To scribe a line, the user locks a height gauge's slider with a small lever. This part turns the lever's swing into pressure on the column.

- Work through a 6 mm thick steel wall with an M8 × 1.25 thread. Distances count from the wall's outer face.
- Press on a bronze strip 7.5 mm inward. The strip is 12 mm wide, and the screw's axis lies 3 mm off its middle.
- Carry a lever whose hub starts 1 mm outside the wall. Its socket is 3.5 mm deep and fits a 6 mm square in steps of 45°. A countersunk M3 screw enters the hub from outside.
- With 20 N at 18 mm on the lever, hold the slider against 50 N. Friction is about 0.15 on both sides of the column.
- Survive 60 N on the lever, and stay locked when let go.
- Resist rust from handling. 4,000 are made a year.

Twenty newtons at 18 mm give 360 N·mm. With about 1.1 mm for pitch and friction, the M8 thread presses with some 330 N, and two faces at 0.15 hold 2 × 327 × 0.15 = 98 N. The thread climbs only about 3°, so friction keeps it locked.

The screw is turned from stainless 303, which cuts cleanly and does not rust in the hand. It is 12 mm long. The tip narrows to a flat of 5.4 mm, which lands wholly on the bronze strip in spite of the 3 mm offset.

The outer end is milled to a 5.96 mm square, so the lever can be reset as parts wear. The square's corners keep the 8 mm diameter of the thread, so no thicker head is needed.

A 6.2 mm relief lets the thread run out before the square. With the M3 hole inside it, 60 N on the lever twists it to 1,080 × 3.1 / 137 = 24 MPa, which is low for this steel.

The part in CadQuery (millimetres):

```python
"""Clamp screw. Z points outward from the wall; z = 0 is where the lever's hub starts, 1 mm outside the wall's outer face."""

import cadquery as cq

COL_W = 35
GIB_T = 0.5
LEVER_X = 26.5
CLAMP_D = 8
SOCKET_H = 3.5
LEVER_THREAD = 4.5
RUNNING = 0.04
SQUARE = 6


def turned(profile):
    """Feature: a closed profile of (diameter, z), revolved about Z."""
    points = [(d / 2, z) for d, z in profile]
    return cq.Workplane("XZ").polyline(points).close().revolve(360, (0, 0, 0), (0, 1, 0))


CLAMP_TIP = COL_W / 2 + GIB_T - LEVER_X
CLAMP_THREAD = (CLAMP_TIP + 0.4, -1.5)
CLAMP_SCREW = [(5.4, CLAMP_TIP), (CLAMP_D, CLAMP_TIP + 1.3), (CLAMP_D, CLAMP_THREAD[1]), (6.2, CLAMP_THREAD[1]), (6.2, 0.5), (CLAMP_D, 0.5), (CLAMP_D, SOCKET_H)]


def squared(span):
    """Feature: four flats on a shaft along Z."""
    return (
        cq.Workplane("XY", origin=(0, 0, span[0]))
        .circle(SQUARE)
        .rect(SQUARE - RUNNING, SQUARE - RUNNING)
        .extrude(span[1] - span[0])
    )


screw = (
    turned([(0, CLAMP_TIP), *CLAMP_SCREW, (0, SOCKET_H)])
    .cut(squared((0, SOCKET_H)))
    .faces(">Z")
    .workplane(origin=(0, 0, SOCKET_H))
    .hole(3, LEVER_THREAD)
)

result = screw
```
